Inside each cheek of a robot's wrist, an idler passes the drive between two equal gears. Datum: the idler's inner face, z outward.

- Mates: module 1.5, 20°, 48 teeth, z 0 to 12. Their centres lie 144 mm apart, with the idler midway.
- It runs on a bearing 12 × 32 × 10 on a fixed pin, z 0 to 10. The outer ring is 26 mm inside, and turns against its load.
- A spacer 18 mm across leads from the inner ring to a fixed boss at z = 13.5.
- Tooth force 222 N at peak from each mate; up to 4,800 rpm, both directions, in grease.
- No grinding of flanks.
- Two per robot, 2,000 a year.

Midway means 72 mm to each mate, so the idler also has 48 teeth. It matches their 12 mm width and stays 1.5 mm clear of the boss.

Torque only passes through the rim, so there is no key and no hub. The two tooth forces add up to 444 N on the bearing, which sits almost at the middle of the teeth, so the gear hardly tilts.

The outer ring would creep in a loose seat, because it turns against its load. The seat is ground to 31.98 mm for a light press fit. Its last 2 mm narrow to 28 mm: a lip that stops the outer ring, clears the inner one, and lets the spacer through.

At 4,800 rpm the teeth run at 18 m/s. Case-hardened 16MnCr5 resists the wear, but hobbed flanks will be heard at that speed.

CAD program (build123d, mm):

```python
"""Idler gear."""

import math
from typing import NamedTuple
from build123d import *

Z = Vector(0, 0, 1)
STANDING = (Align.CENTER, Align.CENTER, Align.MIN)


class Seat(NamedTuple):
    """A round machined seat: its floor is the plane, and it is cut from so far above. cored: the diameter that is open before;
    fit: the depth over which it locates another part, behind a lead-in; ramp: the width of a 30 degree lead-in, where an O-ring enters."""
    name: str
    plane: Plane
    d: float
    above: float
    cored: float = 0
    fit: float = 0
    ramp: float = 0


class Pad(NamedTuple):
    """A flat machined face; with a corner radius it is a pocket."""
    name: str
    plane: Plane
    length: float
    width: float
    above: float
    corner: float = 0


class Gland(NamedTuple):
    """The groove of an O-ring of this bore, in a machined face."""
    name: str
    plane: Plane
    bore: float


class Turned(NamedTuple):
    """Steps (diameter, up to z) outside and inside, from z = start. Grooves are (diameter, from z, width).
    ramps: for the z of an outer edge that a lip seal passes, the height of its 20 degree cone."""
    start: float
    outside: list
    inside: list = []
    grooves: list = []
    bore_grooves: list = []
    ramps: dict = {}


class Keyway(NamedTuple):
    """A keyway to DIN 6885 on the +x side of a shaft or bore."""
    d: float
    width: float
    start: float
    end: float


class Teeth(NamedTuple):
    module: float
    count: int
    start: float
    end: float


class Gear(NamedTuple):
    blank: Turned
    teeth: Teeth
    keyway: Keyway = None


def polar(radius, angle, centre=(0, 0)):
    return (centre[0] + radius * math.cos(math.radians(angle)), centre[1] + radius * math.sin(math.radians(angle)))


PITCH = {3: 0.5, 4: 0.7, 5: 0.8, 6: 1, 8: 1.25, 10: 1.5, 12: 1.75, 16: 2, 20: 2.5}
KEY_DEPTH = {4: (2.5, 1.8), 5: (3, 2.3), 6: (3.5, 2.8), 8: (4, 3.3), 10: (5, 3.3)}  # DIN 6885: in the shaft, in the hub
BEARINGS = {"6801": (12, 21, 5), "6901": (12, 24, 6), "6201": (12, 32, 10), "6806": (30, 42, 7), "6812": (60, 78, 10), "pivot": (100, 116, 8)}
PRESS = 0.01
LEAD_IN = 0.5
RAMP_RUN = 2.75  # of a 20 degree cone, for each mm of its height
BACKLASH = 0.12
FACE = 12
CORD, CORD_GROOVE = 2.5, (3.3, 1.95)  # O-rings, and their grooves' width and depth
WRIST_MODULE = 1.5


def tip_d(count):
    return WRIST_MODULE * (count + 2)


IDLER = Gear(Turned(0, [(tip_d(48), FACE)], [(BEARINGS["6201"][1] - 2 * PRESS, 10), (28, FACE)]), Teeth(WRIST_MODULE, 48, 0, FACE))


def revolved(points, at=Plane.XY, radius=0, mode=Mode.ADD):
    """Revolves an outline of (radius, z) about the plane's normal; radius rounds its corners off the axis."""
    with BuildSketch(Plane(at.origin, x_dir=at.x_dir, z_dir=-at.y_dir)) as outline:
        Polygon(*points, align=None)
        if radius:
            fillet(outline.vertices().filter_by(lambda v: v.X > 0), radius)
    return revolve(outline.sketch, Axis(at.origin, at.z_dir), mode=mode)


def filled(points):
    """Closes an outline of (radius, z) along the axis."""
    return [(0, points[0][1]), *points] + [(0, points[-1][1])] * (points[-1][0] > 0)


def rod(d, start, end, at=Plane.XY, mode=Mode.ADD):
    with Locations(at.offset(min(start, end))):
        Cylinder(d / 2, abs(end - start), align=STANDING, mode=mode)


def machine(*cuts):
    """Takes seats, pads, glands and holes out of the piece that is being built."""
    for cut in cuts:
        if isinstance(cut, Seat) and cut.fit:
            r, mouth = cut.d / 2, cut.d / 2 + (cut.ramp or LEAD_IN)
            revolved(filled([(r, 0), (r, cut.fit - (cut.ramp * math.sqrt(3) or LEAD_IN)), (mouth, cut.fit), (mouth, cut.above + LEAD_IN)]), cut.plane, mode=Mode.SUBTRACT)
        elif isinstance(cut, Seat):
            rod(cut.d, 0, cut.above, cut.plane, Mode.SUBTRACT)
        elif isinstance(cut, Gland):
            cord_groove(cut.bore, 0, -1, cut.plane)
        elif isinstance(cut, Pad):
            with BuildSketch(cut.plane) as face:
                RectangleRounded(cut.length, cut.width, cut.corner) if cut.corner else Rectangle(cut.length, cut.width)
            extrude(face.sketch, cut.above, mode=Mode.SUBTRACT)
        else:
            steps = [(cut.spot / 2, cut.above), (cut.spot / 2, 0)] * bool(cut.spot) + [(cut.d / 2, 0), (cut.d / 2, -cut.depth)]
            if cut.kind != "clear":
                core, beyond = drilled(cut)
                steps += [(core / 2, -cut.depth)] * (beyond > cut.depth) + [(core / 2, -beyond), (0, -beyond - point_length(core, cut.point))]
            with BuildPart(mode=Mode.PRIVATE) as hole:
                revolved(filled(steps))
            with Locations(*[cut.plane.location * Pos(*p) for p in cut.points]):
                add(hole.part, mode=Mode.SUBTRACT)


def point_length(d, angle=140):
    return d / 2 * math.tan(math.radians(90 - angle / 2))


def drilled(holes):
    """Diameter and depth of the drill that goes ahead of a tap or reamer."""
    if holes.kind == "tap":
        pitch = holes.fine or PITCH[holes.d]
        return round(holes.d - pitch + 0.01, 1), max(holes.depth + 2 * pitch, holes.duct)
    if holes.kind == "ream":
        return round(holes.d - (0.2 if holes.d < 13 else 0.5), 1), holes.depth + 2 * (holes.point == 180)
    return holes.d, holes.depth


def contour(start, steps, side=1, ramps={}):
    """(radius, z) along turned steps, outside (1) or inside (-1), with a lead-in on every edge that stands out."""
    points = []
    for k, (d, end) in enumerate(steps):
        r, begin = d / 2, steps[k - 1][1] if k else start
        first, last = (d > 0 and (not 0 <= n < len(steps) or side * (d - steps[n][0]) > 4 * LEAD_IN) for n in (k - 1, k + 1))
        (rise, run), (fall, run_out) = ((ramps[z], RAMP_RUN * ramps[z]) if z in ramps else (LEAD_IN, LEAD_IN) for z in (begin, end))
        points += [(r - side * rise, begin), (r, begin + run)] if first else [(r, begin)]
        points += [(r, end - run_out), (r - side * fall, end)] if last else [(r, end)]
    return points


def turn(sizes):
    inside = contour(sizes.start, sizes.inside or [(0, sizes.outside[-1][1])], -1)
    revolved(contour(sizes.start, sizes.outside, 1, sizes.ramps) + inside[::-1])
    cut_grooves(sizes.grooves)
    cut_grooves(sizes.bore_grooves, -1)


def cut_grooves(grooves, side=1):
    for d, z, width in grooves:
        revolved([(d / 2, z), (d / 2 + 3 * side, z), (d / 2 + 3 * side, z + width), (d / 2, z + width)], mode=Mode.SUBTRACT)


def cord_groove(bore, z, way, at=Plane.XY):
    """The groove of an O-ring in a face at z, sunk that way."""
    r, (width, depth) = (bore + CORD) / 2, CORD_GROOVE
    revolved([(r - width / 2, z), (r + width / 2, z), (r + width / 2, z + way * depth), (r - width / 2, z + way * depth)], at, mode=Mode.SUBTRACT)


def hub_keyway(key):
    with Locations((0, 0, key.start)):
        Box(key.d / 2 + KEY_DEPTH[key.width][1], key.width, key.end - key.start, align=(Align.MIN, Align.CENTER, Align.MIN), mode=Mode.SUBTRACT)


def half_tooth(module, count, r):
    """Half the angle, in degrees, that a 20 degree involute tooth takes up at radius r."""
    pressure = math.radians(20)
    here = math.acos(min(1, module * count / 2 * math.cos(pressure) / r))
    return math.degrees((math.pi / 2 - BACKLASH / 2 / module) / count + math.tan(pressure) - pressure - math.tan(here) + here)


def cut_teeth(teeth):
    """Spur teeth, the first of them on +x."""
    module, count = teeth.module, teeth.count
    pitch_r, gap = module * count / 2, 180 / count
    root, tip = pitch_r - 1.25 * module, pitch_r + 1.05 * module
    foot = max(root, pitch_r * math.cos(math.radians(20)))
    radii = [root] * (foot > root) + [foot, 0.6 * foot + 0.4 * tip, tip]
    flanks = [[polar(r, gap + side * (gap - half_tooth(module, count, r))) for r in radii] for side in (-1, 1)]
    with BuildSketch(mode=Mode.PRIVATE) as space:
        with BuildLine():
            for flank in flanks:
                ThreePointArc(*flank[-3:])
            Polyline(*flanks[0][-3::-1], *flanks[1][:-2])
            Polyline(flanks[0][-1], polar(tip + module, gap), flanks[1][-1])
        make_face()
    cutter = extrude(space.sketch.moved(Pos(Z=teeth.start)), teeth.end - teeth.start, dir=Z, mode=Mode.PRIVATE)
    with PolarLocations(0, count):
        add(cutter, mode=Mode.SUBTRACT)


def make_gear(gear, *holes):
    with BuildPart() as piece:
        turn(gear.blank)
        cut_teeth(gear.teeth)
        if gear.keyway:
            hub_keyway(gear.keyway)
        machine(*holes)
    return piece.part


result = make_gear(IDLER)
```
